- It carries a copper winding that senses the wall temperature of a gauge tube, and the winding's two terminals.
- Datum: tube axis, z from the flange face.
- Tube: 16 mm aluminium. The part slides on from the rear and must stay in place, in close thermal contact.
- Winding: 210 ohm of 0.05 mm enamelled wire, about 415 turns, needing 1.7 mm² of section. It must follow the tube closely but be insulated from it.
- Terminals: two tinned pins, 1 x 6 mm, 4 apart one above the other, pointing left, with tips 15.2 from the axis. Wires are soldered to them.
- Room: z 30.5 to 40.5, within 10.2 above and below the axis, and 17 to the left.
- 0 to 40 °C, 4,000 a year.

Soldering on the terminals and a thin wall under the winding both point to PBT-GF30: it stands the heat briefly and fills thin sections. The part is moulded over both pins and parted along its axis.

The winding space is 3.4 long on a 17.9 core. With 0.5 of copper depth that gives the 1.7 mm² asked for, and the 19.6 cheeks stand 0.35 above it. Between winding and tube lies only about 0.85 of plastic, thin enough to follow the wall.

The bore starts at 16.15, for a heat-conducting glue, and widens by 0.6° a side so that its pin draws out. The front cheek is 0.9 thick. The rear one is 2.6, because a lug on it holds the pins 2.8 deep, with 0.8 of plastic on either side.

The model, in build123d:

```python
"""Bobbin. It keeps the winding off the tube; the tags are moulded into a lug of its rear cheek.

Here z = 0 is the bobbin's front face, which sits 33 from the flange face; z runs to the rear and -X points left.
"""

from math import radians, tan
from build123d import *

BOBBIN_BORE = 16.15
BOBBIN_D = 19.6
CHEEK_T = 0.9
LUG_T = 2.6
LUG_W = 7
LUG_REACH = 12
COIL_L = 3.4
COIL_ID = 17.9
BOBBIN_L = CHEEK_T + COIL_L + LUG_T
TAG_D = 1
TAG_DEPTH = 2.8
TAG_PITCH = 4
DRAFT = 0.6
UP = (Align.CENTER, Align.CENTER, Align.MIN)


def bobbin_bore():
    return Cone(BOBBIN_BORE / 2, BOBBIN_BORE / 2 + BOBBIN_L * tan(radians(DRAFT)), BOBBIN_L, align=UP, mode=Mode.PRIVATE)


def tag_places():
    return [Location((TAG_DEPTH - LUG_REACH, y, BOBBIN_L - LUG_T / 2), (0, -90, 0)) for y in (-TAG_PITCH / 2, TAG_PITCH / 2)]


with BuildPart() as bobbin:
    Cylinder(BOBBIN_D / 2, BOBBIN_L, align=UP)
    with Locations((0, 0, CHEEK_T)):
        Cylinder(BOBBIN_D / 2, COIL_L, align=UP, mode=Mode.SUBTRACT)
        Cylinder(COIL_ID / 2, COIL_L, align=UP)
    with Locations((0, 0, BOBBIN_L)):
        Box(LUG_REACH, LUG_W, LUG_T, align=(Align.MAX, Align.CENTER, Align.MAX))
    add(bobbin_bore(), mode=Mode.SUBTRACT)
    with Locations(*tag_places()):
        Cylinder(TAG_D / 2, TAG_DEPTH, align=UP, mode=Mode.SUBTRACT)

result = bobbin.part
```
